We need the bearing plates for a spring-driven switch crank. Two are used per cabinet, one behind and one in front of the crank, with 85 mm between their faces; 1,200 a year.

Positions are from the crank's axis, x right, y up:
- crank journal, 21.88 diameter, at 0, 0
- spring pivot journal, 9.9 diameter, at 10.5, -149.6
- four spacer pillars with spigots 8.44 diameter and 2.7 long, at ±33.5, -4.7 and ±37, -153. An M6 screw through each pillar clamps the stack to the mounting plate.

A spring pushes crank and pivot apart with up to 965 N. Its line lies 67 mm in front of the rear plate's back face, so the front plate takes about three quarters. Both parts swing less than a quarter turn per operation, a few times a year.

Room: an isolator 55 to the left; the foot of its shroud, 2 thick on the mounting plate, 49 to the left from 40 below the axis upward; a transformer 69 to the right; stay within 26 above and 169 below the axis. Indoors, dry.

The plates hold two pivots in line and carry the spring's force between them. Front and rear have the same holes, so one part serves both places.

Mild steel, 3.04 mm thick, is enough. The front plate sees about 720 N, which on the 9.9 journal is 720 / (9.9 × 3.04) = 24 MPa. The spring throws the crank over fast, but with so few swings, each under 17 mm at the journal's surface, the journals can run straight in the steel without bushes. The thickness also exceeds the 2.7 mm spigots, so the screws clamp the plate and not the spigot ends.

The outline is laser cut, 96 x 183 with 6 mm corners, and keeps at least 6.7 mm of metal round every hole. The bores are then drilled and reamed to 22, 10 and 8.5, because the spigots in their holes are what lines up the two plates. Zinc plating protects it.

The part in CadQuery (millimetres):

```python
"""Mechanism plate. The crank's axis is at x = 0, y = 101; the back face is z = 0."""

import math
import cadquery as cq


def turned(x, y, degrees):
    """The point (x, y), turned about the origin."""
    a = math.radians(degrees)
    return x * math.cos(a) - y * math.sin(a), x * math.sin(a) + y * math.cos(a)


PLATE = 3.04
HANDLE_X = 173
HANDLE_Z = 1219
SWITCH_Z = 1118
AXIS_Y = HANDLE_Z - SWITCH_Z
CRANK_HALF = 11
CRANK_TURN, OVERRUN = 80, 8  # degrees of the crank's normal swing; the pillars catch it so much further on
DEAD_CENTRE = 44  # degrees from the left end of that swing to where the spring's line crosses the crank's axis
JOURNAL_D = 22
MECH_X = 48
MECH_Y = (-63, 120)
TRUNNION_R = 150
TRUNNION_D = 10
trunnion_x, trunnion_y = turned(0, -TRUNNION_R, DEAD_CENTRE - CRANK_TURN / 2)
TRUNNION_AT = (HANDLE_X + trunnion_x, AXIS_Y + trunnion_y)
PILLAR_D = 15.875
PILLAR_SPIGOT = 8.5
STOP_R = 28
STOP_AT = turned(CRANK_HALF + PILLAR_D / 2, -STOP_R, CRANK_TURN / 2 + OVERRUN)
PILLARS = [(HANDLE_X + s * STOP_AT[0], AXIS_Y + STOP_AT[1]) for s in (-1, 1)] + [(HANDLE_X + s * 37, -52) for s in (-1, 1)]

plate = (
    cq.Workplane("XY")
    .center(0, sum(MECH_Y) / 2)
    .rect(2 * MECH_X, MECH_Y[1] - MECH_Y[0])
    .extrude(PLATE)
    .edges("|Z")
    .fillet(6)
)
plate = (
    plate.faces(">Z")
    .workplane(origin=(0, 0, PLATE))
    .pushPoints([(0, AXIS_Y)])
    .hole(JOURNAL_D)
    .pushPoints([(TRUNNION_AT[0] - HANDLE_X, TRUNNION_AT[1])])
    .hole(TRUNNION_D)
    .pushPoints([(x - HANDLE_X, y) for x, y in PILLARS])
    .hole(PILLAR_SPIGOT)
)

result = plate
```
